For a companion robot's ball head, 194 mm across, we need the front half, with a smooth white face; 50 a year, indoors. From the ball's centre, the rear half meets it at the middle plane with M3 screws at x ±70, z ±40; an 8 mm shaft runs through along x, and the neck enters from below. A lit eye board with screws on a 90 x 68 mm rectangle has its front 48 mm forward, behind a flat eye frame 138 x 56 mm set into the face, and a thin dark visor 118 mm wide sits above the eyes. The head nods on the shaft over a fixed steel yoke whose front edge is 21 mm forward, 76 mm down and 3.4 mm thick; this half must stop the nod there at 16 degrees, even when someone leans on the head's rim with 200 N. A servo on the yoke drives the nod through a pinion 33 mm across, at x 52 to 60 with its axis 52.5 mm below the shaft's; the inside must clear it.

The eye frame decides the face. It needs a flat at least 138 mm across, and cutting the ball 65 mm ahead of its centre gives 144 mm; a cut at 70 mm would give only 134.

Resin printing gives a surface fit for paint and allows the inner bosses without tooling. Walls are 3 mm. A lip enters the rear half and lines up the seam. It is interrupted at the shaft, and beside the pinion, which would pass it by only 0.5 mm. Bosses for the rear screws and posts for the eye board take M3 inserts, as resin threads wear out.

Two ribs, each 6 mm thick, meet the yoke's edge at 16 degrees. Leaning gives 200 x 97 / 76 = 255 N, so each rib takes about 128 N on 6 x 3.4 mm, or 6 MPa.

The visor lies in a recess 1.5 mm deep, flush with the ball, on a 6 mm ledge round an opening.

The part in build123d (millimetres):

```python
"""Face shell."""

import math
from functools import cache
from build123d import *

INSERT_HOLE = {3: 4, 4: 5}
WALL = 3
HEAD_Z, HEAD_R, FACE_Y, BROW_Z, BROW_LEAN = 1192, 97, -65, 40, 25
VISOR_X, VISOR_ARC, VISOR_BACK, VISOR_T = 59, (44, 62), 15, 1.5
EYE_X = 25
EYE_SIZE = (44, 28)
THROAT, HEAD_SCREWS = 24, [(x, z) for x in (-70, 70) for z in (-40, 40)]
EYE_BOARD_Y = -48
EYE_BOARD_HOLES = (90, 68)
TILT_RANGE = 16
MODULE = 1.5
PINION_TEETH = 20
TILT_TEETH = 50
TILT_CENTRES = MODULE * (PINION_TEETH + TILT_TEETH) / 2
PINION_AT = 12.1
YOKE_T = 3.42
YOKE_Z = 1114
YOKE_Y = 21
CHEEK_X = 40
BUSH = (8, 10, 5.5, 15)
RIB_X, RIB_T = 20, 6  # the head's stop ribs
RIGHT = (1, 0, 0)
BACK = (0, 1, 0)
FRONT = (0, -1, 0)
UNDER = (Align.CENTER, Align.CENTER, Align.MAX)
SIDES = (-1, 1)


def sin(angle):
    return math.sin(math.radians(angle))


def cos(angle):
    return math.cos(math.radians(angle))


def tan(angle):
    return math.tan(math.radians(angle))


def seat(origin, out, x_dir=None):
    """A place whose z points out of the face that a part sits on."""
    return Plane(origin, x_dir=x_dir, z_dir=out).location


def grid(width, length):
    return [(s * width / 2, t * length / 2) for s in SIDES for t in SIDES]


def outline(points, radius=0):
    """A flat shape through points, its corners rounded."""
    with BuildSketch() as flat:
        with BuildLine():
            Polyline(*points, close=True)
        make_face()
        if radius:
            fillet(flat.vertices(), radius)
    return flat.sketch


def drill(places, d, depth):
    """Holes from each place down its z, in the part being built."""
    with Locations(*places):
        Cylinder(d / 2, depth, align=UNDER, mode=Mode.SUBTRACT)


def turned(points):
    """The solid of a profile of (diameter, z) about z."""
    with BuildPart() as body:
        revolve(Plane.XZ * outline([(d / 2, z) for d, z in points]), Axis.Z)
    return body.part


@cache
def head_form(depth):
    """The ball with its flat face and sloping brow, depth under the surface."""
    brow = Vector(0, -cos(BROW_LEAN), sin(BROW_LEAN))
    with BuildPart() as form:
        Sphere(HEAD_R - depth, rotation=(0, 0, 90))
        split(bisect_by=Plane((0, FACE_Y + depth, 0), z_dir=FRONT), keep=Keep.BOTTOM)
        split(bisect_by=Plane(Vector(0, FACE_Y, BROW_Z) - brow * depth, z_dir=brow), keep=Keep.BOTTOM)
    return form.part


def visor_zone(inset):
    side, middle = VISOR_ARC
    x = VISOR_X - inset
    with BuildPart() as zone:
        with BuildSketch(Plane.XZ):
            with BuildLine():
                ThreePointArc((-x, side + 1.7 * inset), (0, middle + inset), (x, side + 1.7 * inset))
                Polyline((x, side + 1.7 * inset), (x, 2 * HEAD_R), (-x, 2 * HEAD_R), (-x, side + 1.7 * inset))
            make_face()
        extrude(amount=HEAD_R)
        split(bisect_by=Plane((0, -inset, 0), z_dir=(0, -cos(VISOR_BACK), -sin(VISOR_BACK))), keep=Keep.TOP)
    return zone.part


def eyes(inset):
    """The outline of both eyes; each is an oval of four arcs."""
    a, b = EYE_SIZE
    tip = 0.72 * b
    brow = ((a - tip) ** 2 + b * b - tip * tip) / (2 * (b - tip))
    turn = math.degrees(math.atan2(brow - b, a - tip))
    with BuildSketch() as flat:
        with BuildLine():
            CenterArc((a - tip, 0), tip - inset, -turn, 2 * turn)
            CenterArc((tip - a, 0), tip - inset, 180 - turn, 2 * turn)
            CenterArc((0, b - brow), brow - inset, turn, 180 - 2 * turn)
            CenterArc((0, brow - b), brow - inset, 180 + turn, 180 - 2 * turn)
        make_face()
    return Pos(-EYE_X, 0) * flat.sketch + Pos(EYE_X, 0) * flat.sketch


def inside_head(solid):
    """A boss, cut off in the middle of the head's wall."""
    return solid & head_form(WALL / 2)


def head_openings():
    """The throat for the pan shaft and the holes for the tilt shaft."""
    Cone(HEAD_R * tan(THROAT), 0, HEAD_R, align=UNDER, mode=Mode.SUBTRACT)
    with Locations(seat((0, 0, 0), RIGHT)):
        Cylinder(BUSH[0] / 2 + 0.05, 3 * HEAD_R, mode=Mode.SUBTRACT)


def stop_ribs(s):
    """Two ribs in the front (-1) or rear (1) shell, which meet the yoke's edge at the end of the tilt and take a hand's weight off the servo."""
    top = YOKE_Z + YOKE_T + 1.5 - HEAD_Z
    side = outline([(s * YOKE_Y, top), (s * YOKE_Y, -HEAD_R), (s * HEAD_R, top)])
    for x in (-RIB_X, RIB_X):
        add(inside_head(Rot(s * TILT_RANGE, 0, 0) * Solid.extrude(Plane.YZ.offset(x - RIB_T / 2) * side.face(), Vector(RIB_T, 0, 0))))


posts = [seat((x, EYE_BOARD_Y, z), BACK) for x, z in grid(*EYE_BOARD_HOLES)]
bosses = [seat((x, 0, z), BACK) for x, z in HEAD_SCREWS]
with BuildPart() as face:
    add(head_form(0))
    add(head_form(WALL), mode=Mode.SUBTRACT)
    split(bisect_by=Plane.XZ, keep=Keep.TOP)
    # Lip that enters the rear shell
    with Locations(seat((0, 0, 0), BACK)):
        add(turned([(2 * HEAD_R - 10, -5), (2 * HEAD_R - 4, -5), (2 * HEAD_R - 4, -1), (2 * HEAD_R - 6.6, -1), (2 * HEAD_R - 6.6, 3), (2 * HEAD_R - 10, 3)]))
    with Locations(*[(s * HEAD_R, 0, 0) for s in SIDES]):
        Box(20, 10, 22, align=(Align.CENTER, Align.MIN, Align.CENTER), mode=Mode.SUBTRACT)
    # The lip is left off beside the tilt pinion
    add(Solid.make_box(32, 12, 40, Plane((CHEEK_X + PINION_AT - 10, -6, -TILT_CENTRES - 36))) & head_form(WALL), mode=Mode.SUBTRACT)
    stop_ribs(-1)
    # Bosses and the eye board's posts
    for x, z in HEAD_SCREWS:
        with BuildSketch(mode=Mode.PRIVATE) as lug:
            SlotCenterPoint((1.2 * x, 1.2 * z), (x, z), 9)
        add(inside_head(Solid.extrude(Plane.XZ * lug.face(), Vector(0, -HEAD_R, 0))))
    with Locations(*posts):
        Cylinder(4, EYE_BOARD_Y - FACE_Y - WALL / 2, align=UNDER)
    drill([*bosses, *posts], INSERT_HOLE[3], 8)
    head_openings()
    add(visor_zone(0) - head_form(VISOR_T), mode=Mode.SUBTRACT)
    add(visor_zone(6), mode=Mode.SUBTRACT)
    extrude(Plane.XZ.offset(-FACE_Y - 2 * WALL) * eyes(0.9), 3 * WALL, dir=FRONT, mode=Mode.SUBTRACT)

result = face.part
```
